This is the core of a slim vacuum ejector on a robot arm, carrying air at up to 0.7 MPa; 20,000 a year, 120 g at most. In mm back from the front and up from the base, M4 mounting screws cross it at (20, 56) and (50, 26), pilot exhaust leaves at (50, 56), and 1/8 NPTF fittings enter the front at 62 and 10 up and the base at 13 back. Valve cartridges (foot 7.8, collar 9.8 resting at 66 up, room to 59) stand 28 and 44 back under a 60 x 15.5 valve cover at 70 up, with four M2 screws; the ejector block meets the rear at 60 back, with two M2.5 screws and ports about 61 (drive), 47 and 31 (suction, the lower behind a flap valve) and 14 up (exhaust). A 26.8 x 9.8 filter lies 36 up behind a 33 x 7 cover on an M4 bolt reaching 38 in, and a 38 x 18 silencer grille snaps into one side over a 2 mm felt.

Many cavities, 20,000 a year and 120 g point to die-cast aluminium A380: about 36 cm³ weighs 97 g, where zinc would weigh some 240 g.

Slides on the narrow faces core the filter cavity, the ports and the valve bores with draft. The silencer pocket lies along the die's pull, and blind pockets from the far side thin the heavy places. The top and rear faces carry 0.4 mm of stock and are milled flat for the gaskets. The cartridge bores and the filter cover's oval seat are machined, because O-rings seal there. Machining opens pores, so the casting is sealed with resin.

A thin wall of 1.25 mm stands beside the filter's mouth. Over its 17 mm flat height, 0.7 MPa gives 0.7 × 17² / (2 × 1.25²) = 65 MPa, against a yield of about 160.

A post rising from the cavity's floor takes the M4 bolt. Four ribs round it keep the filter element in line. The front ports end flat at 10.8 mm, which leaves 1.5 mm to the release drilling behind the upper one.

The part in CadQuery (millimetres):

```python
"""Body."""

import math
import cadquery as cq

WIDTH, HEIGHT = 15.5, 70
HALF = WIDTH / 2
BODY_L = 60
WALL = 1.5
EDGE = 0.4
STOCK = 0.4
PORT_D, PORT_LEAD, PORT_DRILL, PORT_MOUTH = 9.9, 0.941, 8.7, 11.4
PORT_DEPTH, PORT_FLOOR = 9.3, 10.8  # straight dryseal thread 1/8-27 NPSF, which takes the NPTF fittings: 7.9 of full thread and the tap's lead; a flat floor clears the release drop
PORT_CORE, SPARE_CORE = 8.1, 16.6  # as cast, where the cores of the two vacuum ports stay apart
SUPPLY_Z = 62
VACUUM_Z = 10
SPARE_X = 13
CROSS_HOLES, CROSS_D, CROSS_MOUTH = [(20, 56), (50, 26), (50, 56)], 4.5, 5.3  # two for M4, then the pilot exhaust
FILTER_Z, NOTCH_H, NOTCH_L, NOTCH_R = 36, 33, 7, 2
MARK_Y, MARK_OFF, MARK_SIZE = -5, 19.1, (3, 3.4)  # sunk fields for the ports' letters
MOUTH_W, MOUTH_H, MOUTH_END, FILTER_END, POST_X = 13, 30, 11.5, 41, 32  # filter cavity
GRILLE_X = 39
GRILLE_Z = 10.5
GRILLE_L = 38
GRILLE_H = 18
MUFFLER_L, MUFFLER_H, FELT_T = GRILLE_L - 2 * WALL, GRILLE_H - 2 * WALL, 2
CATCH_D, CATCH_W, CATCH_OFF, CATCH_DEPTH = 10, 2.5, 3.3, 6  # undercuts for the grille's barbs
RELEASE_X, SUPPLY_X = 28, 44
POPPETS = [(RELEASE_X, 0), (SUPPLY_X, 0)]
FOOT_BORE = 7.8
COLLAR_BORE = 9.8
CHAMBER_Z = 59
SHOULDER_Z = 66
NEEDLE_Y = 2
WELL = (21.5, -2.7)
RISER = (18, NEEDLE_Y)
DROP = (13.3, NEEDLE_Y)
VENT = (50.6, 4.6)
RISER_LEAN = 35
COVER_SCREWS = [(x, y) for x in (10, 56) for y in (-5.9, 5.9)]
REAR_SCREWS = [(-5.5, 60), (5.5, 22)]
WINDOW_W = 7.4
CHECK_DEPTH = 4
FILTER_W = 9.8
FILTER_H = 26.8
BOLT_D = 4
BOLT_PITCH = 0.7
BOLT_L = 38
GALLERY = [(3, [WELL, POPPETS[0]]), (4, POPPETS)]
STAGE_1 = (WINDOW_W, [(0, 45.2), (0, 48.8)])
STAGE_2 = (WINDOW_W, [(0, 32.2), (0, 33.8)])
CHECK = (WINDOW_W, [(0, 28.2), STAGE_2[1][1]])
TOP = cq.Plane((0, 0, HEIGHT), (1, 0, 0), (0, 0, 1))
BOTTOM = cq.Plane((0, 0, 0), (1, 0, 0), (0, 0, -1))
FRONT = cq.Plane((0, 0, 0), (0, 0, 1), (-1, 0, 0))
REAR = cq.Plane((BODY_L, 0, 0), (0, 0, 1), (1, 0, 0))
NEAR = cq.Plane((0, -HALF, 0), (1, 0, 0), (0, -1, 0))
FAR = cq.Plane((0, HALF, 0), (1, 0, 0), (0, -1, 0))
SLANT = cq.Plane(cq.Location((*RISER, HEIGHT), (0, -RISER_LEAN, 0)))
CAST_TOP = cq.Plane((0, 0, HEIGHT + STOCK), (1, 0, 0), (0, 0, 1))
CAST_REAR = cq.Plane((BODY_L + STOCK, 0, 0), (0, 0, 1), (1, 0, 0))
FILTER_FLOOR = cq.Plane((FILTER_END, 0, 0), (0, 0, 1), (-1, 0, 0))
# name: at, d, depth, flat, thread (d, pitch, depth)
TOP_HOLES = {"supply well": ([WELL], 3, 8.5),
             "release drop": ([DROP], 2, 20.5),
             "pilot vent": ([VENT], 1.5, 14),
             "cover screws": (COVER_SCREWS, 1.6, 6, False, (2, 0.4, 5.3))}
SLANT_HOLES = {"riser spot face": ([(0, 0)], 2.5, 1.2, True),
               "release riser": ([(0, 0)], 2, 12.3)}
FRONT_HOLES = {"ports": ([(SUPPLY_Z, 0), (VACUUM_Z, 0)], PORT_DRILL, PORT_FLOOR, True, (PORT_D, PORT_LEAD, PORT_DEPTH)),
               "supply feed": ([(SUPPLY_Z, WELL[1])], 3, 22),
               "post": ([(FILTER_Z, 0)], 3.3, BOLT_L + 2.3, False, (BOLT_D, BOLT_PITCH, BOLT_L + 1.1))}
BOTTOM_HOLES = {"spare port": ([(SPARE_X, 0)], PORT_DRILL, 17, False, (PORT_D, PORT_LEAD, PORT_DEPTH)),
                "filter inlet": ([(SPARE_X, 0)], 5.5, 23)}
REAR_HOLES = {"drive air": ([(61.3, 0.8)], 3, 13.5),
              "first stage": ([(45.3, 0)], 5, 20),
              "second stage": ([(32.5, 0)], 4.5, 17.5, True),
              "exhaust": ([(13.5, 0)], 7, 5),
              "rear screws": ([(z, -y) for y, z in REAR_SCREWS], 2.05, 6.8, False, (2.5, 0.45, 6))}
NEAR_HOLES = {"cross holes": (CROSS_HOLES, CROSS_D, WIDTH + 0.5)}
BODY_CORING = [(FAR, (35, 55), (21, 4), 12), (FAR, (36, 61), (4.4, 4.4), 12), (FAR, (49, 38.4), (11, 3.6), 12),
               (FAR, (45.2, 21.6), (5, 3.4), 11), (FAR, (17.6, 62), (4, 4.6), 7.5), (FAR, (9.5, 54.8), (3, 3.2), 10),
               (CAST_TOP, (56.4, 0), (3.8, 6), -6), (CAST_TOP, (15.5, -3.6), (5.6, 4.6), -5.2),
               (CAST_REAR, (56, 0), (3.6, 7), -6.5)]


def turned(outline):
    """A solid of revolution about z, from (radius, z) corners."""
    return cq.Workplane("XZ").polyline(outline).close().revolve(360, (0, 0), (0, 1)).val()


def placed(face, solid, points):
    """Copies of a solid, standing on a face."""
    return cq.Workplane(face).pushPoints(points).eachpoint(lambda at: solid.moved(at), True)


def drilled(d, depth, flat=False, thread=None):
    """The room that a drill and a tap take out below a face."""
    outline = [(0, depth)]
    if thread:
        outline += [(thread[0] / 2, depth), (thread[0] / 2, -thread[2]), (d / 2, -thread[2])]
    else:
        outline += [(d / 2, depth)]
    outline += [(d / 2, -depth), (0, -depth if flat else -depth - 0.3 * d)]
    return turned(outline)


def track(face, width, way, grow=0):
    """The outline of a round-ended passage, wider by grow on each side."""
    (x1, y1), (x2, y2) = way
    w = width + 2 * grow
    angle = math.degrees(math.atan2(y2 - y1, x2 - x1))
    return cq.Workplane(face).center((x1 + x2) / 2, (y1 + y2) / 2).slot2D(math.dist(*way) + w, w, angle)


def rounded(face, at, size, radius):
    """The outline of a rectangle with round corners."""
    return cq.Workplane(face).center(*at).placeSketch(cq.Sketch().rect(*size).vertices().fillet(radius))


def make_body_casting():
    body = (
        cq.Workplane("XY")
        .box(BODY_L + STOCK, WIDTH, HEIGHT + STOCK, centered=(False, True, False))
        .edges("(|Z and <X) or (|X and <Z)")
        .chamfer(EDGE)
    )
    # notch
    body = body.cut(
        cq.Workplane("YZ").center(0, FILTER_Z).rect(2 * WIDTH, NOTCH_H - 2 * STOCK).extrude(NOTCH_L - STOCK, taper=4)
    )
    # filter cavity
    body = body.cut(
        cq.Workplane("YZ", origin=(NOTCH_L - STOCK, 0, 0))
        .center(0, FILTER_Z)
        .slot2D(MOUTH_H - 0.6, MOUTH_W - 0.6, 90)
        .extrude(FILTER_END - NOTCH_L + STOCK, taper=1.7)
    )
    rib = turned([(0, 0), (1, 0), (0.8, 20), (0, 25)])  # four of these keep a loose element in line with the cover's nose
    along, across = (FILTER_H + 2.3) / 2, (FILTER_W + 2.3) / 2
    body = body.union(placed(FILTER_FLOOR, rib, [(FILTER_Z - along, 0), (FILTER_Z + along, 0)]))
    body = body.union(placed(FILTER_FLOOR, rib, [(FILTER_Z, -across), (FILTER_Z, across)]))
    body = body.cut(
        cq.Workplane(FRONT)
        .pushPoints([(FILTER_Z - MARK_OFF, MARK_Y), (FILTER_Z + MARK_OFF, MARK_Y)])
        .rect(*MARK_SIZE)
        .extrude(-0.2, taper=15)
    )
    # post for the tension bolt
    body = body.union(cq.Workplane(FILTER_FLOOR).center(FILTER_Z, 0).circle(3.5).extrude(FILTER_END - POST_X, taper=3))
    # way to the second stage
    body = body.cut(cq.Workplane(FILTER_FLOOR).center(29.2, 0).circle(3).extrude(-5, taper=4.5))
    for face, port, depth in ((FRONT, FRONT_HOLES["ports"], PORT_CORE), (BOTTOM, BOTTOM_HOLES["spare port"], SPARE_CORE)):
        body = body.cut(
            cq.Workplane(face).pushPoints(port[0]).circle(PORT_DRILL / 2 - 0.25).extrude(-depth, taper=3.1)
        )
    for bore, floor in ((COLLAR_BORE, SHOULDER_Z), (FOOT_BORE + 0.4, CHAMBER_Z)):
        body = body.cut(
            cq.Workplane(CAST_TOP).pushPoints(POPPETS).circle(bore / 2 - 0.25).extrude(floor - HEIGHT, taper=3)
        )
    for way, depth in zip(GALLERY, (3.9, 3.4)):
        body = body.cut(track(CAST_TOP, *way).extrude(-depth, taper=5))
    for way, depth, taper, grow in ((STAGE_1, 17.4, 2.3, 0), (CHECK, CHECK_DEPTH, 5, -0.25)):
        body = body.cut(track(cq.Plane.YZ((BODY_L + STOCK, 0, 0)), *way, grow).extrude(-depth, taper=taper))
    # silencer pocket
    for size, depth in (((GRILLE_L, GRILLE_H), WALL), ((MUFFLER_L, MUFFLER_H), WIDTH - 2)):
        body = body.cut(rounded(NEAR, (GRILLE_X, GRILLE_Z), size, min(depth / 5, 2)).extrude(-depth, taper=2.6))
    pocket_floor = cq.selectors.BoxSelector(
        (GRILLE_X - GRILLE_L / 2, HALF - 2.1, GRILLE_Z - GRILLE_H / 2),
        (GRILLE_X + GRILLE_L / 2, HALF - 1.9, GRILLE_Z + GRILLE_H / 2),
        boundingbox=True,
    )
    body = body.edges(pocket_floor).fillet(1)
    # posts under the felt
    body = body.union(
        cq.Workplane("XZ", origin=(0, HALF - 2, 0))
        .pushPoints([(GRILLE_X - MUFFLER_L / 4, GRILLE_Z), (GRILLE_X + MUFFLER_L / 4, GRILLE_Z)])
        .circle(2.5)
        .extrude(WIDTH - 2 - WALL - 0.85 * FELT_T, taper=3)
    )
    for face, at, size, depth in BODY_CORING:
        body = body.cut(rounded(face, at, size, 1.2).extrude(depth, taper=3))
    pin = turned([(0, 0), (CROSS_MOUTH / 2, 0), (2, -0.65), (1.55, -HALF), (2, 0.65 - WIDTH), (CROSS_MOUTH / 2, -WIDTH), (0, -WIDTH)])
    return body.cut(placed(NEAR, pin, CROSS_HOLES))


# the top and the rear are machined flat
body = make_body_casting().intersect(
    cq.Workplane("XY", origin=(-1, 0, -1)).box(BODY_L + 1, 2 * WIDTH, HEIGHT + 1, centered=(False, True, False))
)
body = body.faces(">Z").edges("<Y or >Y").chamfer(EDGE)
body = body.cut(
    rounded(cq.Plane.XZ((0, 0, 0)), (0, FILTER_Z), (2 * NOTCH_L, NOTCH_H), NOTCH_R).extrude(HALF, both=True)
)
# seat of the filter cover's ring
body = body.cut(cq.Workplane(FRONT).center(FILTER_Z, 0).slot2D(MOUTH_H, MOUTH_W).extrude(-MOUTH_END))
# its lead-in
body = body.cut(
    cq.Workplane(FRONT)
    .workplane(offset=EDGE - NOTCH_L)
    .center(FILTER_Z, 0)
    .slot2D(MOUTH_H + 4 * EDGE, MOUTH_W + 4 * EDGE)
    .extrude(-1, taper=45)
)
# seat of the check valve
body = body.cut(track(cq.Plane.YZ((BODY_L, 0, 0)), *CHECK).extrude(-CHECK_DEPTH))
body = (
    body.copyWorkplane(cq.Workplane(TOP))
    .pushPoints(POPPETS)
    .cboreHole(FOOT_BORE, COLLAR_BORE, HEIGHT - SHOULDER_Z, HEIGHT - CHAMBER_Z)
)
# lead-in for the sleeve's ring
lead_in = turned([(0, 0), (FOOT_BORE / 2 + 0.3, 0), (FOOT_BORE / 2, -0.3), (0, -0.3)])
body = body.cut(placed(cq.Plane.XY((0, 0, SHOULDER_Z)), lead_in, POPPETS))
catch = turned([(0, -CATCH_DEPTH), (CATCH_D / 2, -CATCH_DEPTH),
                (CATCH_D / 2, -CATCH_DEPTH - CATCH_W), (0, -CATCH_DEPTH - CATCH_W)])
for off in (-CATCH_OFF, CATCH_OFF):
    body = body.cut(placed(NEAR, catch, [(GRILLE_X, GRILLE_Z + off)]))
for face, holes in ((TOP, TOP_HOLES), (SLANT, SLANT_HOLES), (FRONT, FRONT_HOLES),
                    (BOTTOM, BOTTOM_HOLES), (REAR, REAR_HOLES), (NEAR, NEAR_HOLES)):
    for at, *drill in holes.values():
        body = body.cut(placed(face, drilled(*drill), at))
mouth = turned([(0, 0), (PORT_MOUTH / 2, 0), (PORT_MOUTH / 2 - 1, -1), (0, -1)])
body = body.cut(placed(FRONT, mouth, [(SUPPLY_Z, 0), (VACUUM_Z, 0)]))
body = body.cut(placed(BOTTOM, mouth, [(SPARE_X, 0)]))

result = body
```
